Needed: two pinions a year for the middle of a rover's gear train. Each turns with a larger plastic wheel on a fixed 2 mm steel pin.

Measure from the face of the plastic wheel that looks toward the pinion's teeth.

- The plastic wheel is 2.8 mm thick, with a plain 5.0 mm bore. It must not slip on the pinion.
- The next gear has 20 teeth of module 0.8. Its centre is 12.04 mm away, including 0.04 mm of spread, and it lies from 7.2 to 10.0 mm beyond the face.
- The pin's end bosses stand 13.2 mm apart and leave 0.2 mm beyond the plastic wheel and beyond the next gear.

Peak torque is 75 mN m, in both directions, at up to 700 rpm. The housing is closed and lightly greased.

A centre distance of 12 mm and module 0.8 leave 10 teeth for this pinion. Such small teeth carry 75 mN m / 4 mm = 19 N over the 2.8 mm where the gears meet, about 19 / (2.8 × 0.8 × 0.2) = 42 MPa. That is too near acetal's yield for teeth loaded both ways, but easy for brass C360, which also turns and hobs cleanly.

The teeth run all the 10 mm from the plastic wheel to the far side of the next gear, so one hob pass makes them. Behind them a 2.8 mm long seat takes the wheel. It is knurled to 5.06 mm for the 5.0 mm bore, so ridges bite into the plastic and carry the torque. The seat is smaller than the 6.0 mm root circle, so the hob runs out above it without touching the knurl.

A reamed 2.05 mm bore runs on the pin. The total of 12.8 mm leaves the 0.2 mm at each end.

The part in CadQuery (millimetres):

```python
"""Second cluster pinion."""

import math
import cadquery as cq

SECOND_STAGE = (3.6, 6.4)
THIRD_STAGE = (-6.4, -3.6)
GEAR_BORE = 2.05
BACKLASH = 0.14
CLUSTER_SEAT, SEAT_GRIP = 5, 0.06  # bore of the cluster's wheel; the pinion's knurled seat is so much larger
PINION = (10, 0.8)


def polar(origin, radius, degrees):
    return origin[0] + radius * math.cos(math.radians(degrees)), origin[1] + radius * math.sin(math.radians(degrees))


def teeth(gear, span):
    """Involute teeth, 20 degrees, the first on +x."""
    count, module = gear
    pitch, angle = count * module / 2, math.radians(20)
    base, tip, root = pitch * math.cos(angle), pitch + module, pitch - 1.25 * module

    def half(r):
        roll = math.acos(min(base / r, 1))
        return math.degrees((math.pi / 2 - BACKLASH) / count + math.tan(angle) - angle - math.tan(roll) + roll)

    start = max(base, root + 0.1)
    flank = [(r, half(r)) for r in (start, (start + tip) / 2, tip)]
    waist = flank[0][1] * (0.85 if count < 14 else 1)  # small pinions are undercut
    outline = cq.Workplane("XY", origin=(0, 0, span[0])).moveTo(*polar((0, 0), root, -waist))
    for turn in (360 * k / count for k in range(count)):
        rise, fall = [[polar((0, 0), r, turn + side * a) for r, a in flank] for side in (-1, 1)]
        outline = (
            outline.lineTo(*rise[0])
            .threePointArc(rise[1], rise[2])
            .lineTo(*fall[2])
            .threePointArc(fall[1], fall[0])
            .lineTo(*polar((0, 0), root, turn + waist))
            .lineTo(*polar((0, 0), root, turn + 360 / count - waist))
        )
    return outline.close().extrude(span[1] - span[0])


long = SECOND_STAGE[0] - THIRD_STAGE[0]
r, high = (CLUSTER_SEAT + SEAT_GRIP) / 2, SECOND_STAGE[1] - SECOND_STAGE[0]

seat = cq.Workplane("XY").circle(r).extrude(high).faces(">Z").edges().chamfer(0.3)
bore = cq.Workplane("XY", origin=(0, 0, -long)).circle(GEAR_BORE / 2).extrude(long + high)

result = teeth(PINION, (-long, 0)).union(seat).cut(bore)
```
